Four link pivots on a palletizing robot each end in an open recess with a bearing and its nut inside. A cover is wanted that keeps dust out and lets the pivot be greased without being removed.

Heights are from the eye's face.
- Eye: 104 mm across, recess 68 mm in diameter and 9 mm deep
- Pin's end: 2 mm above the face
- Lock washer in the recess: 62 mm across its teeth, reaching up to 5 mm below the face
- Grease must enter at one point while air leaves at another
- The cover comes off only when the bearing is reset, and must survive that
- No outside load
- 600 a year

With no load to carry, a press fit is enough and saves screws. The cap is turned from 6061 bar, with a spigot of 68.09 mm that enters the recess by 6 mm.

The pin stands out of the eye, so the cap is hollow: 64 mm wide, to clear the lock washer's teeth by 1 mm, and 3 mm deep above the face, to clear the pin's end by 1 mm. The top above it is 6 mm thick. That gives an M6 screw six turns, so two tapped holes, 50 mm apart, serve as grease inlet and vent and are closed by short screws.

The rim is 96 mm across, inside the eye's edge. Its lowest 1.5 mm is turned back by 1.5 mm all round, which leaves a gap for a lever, so the cap can be pried off without driving a blade between the two faces. The lever bears on the eye's face just outside the cap's seat, so a strip of 0.5 mm sheet is laid under it to keep it from marking the eye.

The model, in CadQuery:

```python
"""Link cap."""

import cadquery as cq

LEAD_IN = 0.8
PRESS = 0.09

LINK_SEAL = (48, 68, 8)
CAP_D = 96
CAP_SPIGOT = 6
CAP_PLUGS = [(25, 0), (-25, 0)]
CAP_PRY = 1.5  # a step under the rim for a lever

LINK_CAP_THICK = 9
LINK_CAP_INSIDE = (LINK_SEAL[1], 64, 3)

spigot, hollow, floor = LINK_CAP_INSIDE
spigot_r = (spigot + PRESS) / 2
rim_r = CAP_D / 2
pry_r = rim_r - CAP_PRY

profile = [
    (0, -CAP_SPIGOT),
    (spigot_r - LEAD_IN, -CAP_SPIGOT),
    (spigot_r, -CAP_SPIGOT + LEAD_IN),
    (spigot_r, 0),
    (pry_r - LEAD_IN, 0),
    (pry_r, LEAD_IN),
    (pry_r, CAP_PRY),
    (rim_r - LEAD_IN, CAP_PRY),
    (rim_r, CAP_PRY + LEAD_IN),
    (rim_r, LINK_CAP_THICK - LEAD_IN),
    (rim_r - LEAD_IN, LINK_CAP_THICK),
    (0, LINK_CAP_THICK),
]

cover = cq.Workplane("XZ").polyline(profile).close().revolve(360, (0, 0), (0, 1))
cover = cover.cut(
    cq.Workplane("XY").workplane(offset=-CAP_SPIGOT).circle(hollow / 2).extrude(CAP_SPIGOT + floor)
)
cover = cover.faces(">Z").workplane(origin=(0, 0, LINK_CAP_THICK)).pushPoints(CAP_PLUGS).hole(6)

result = cover
```
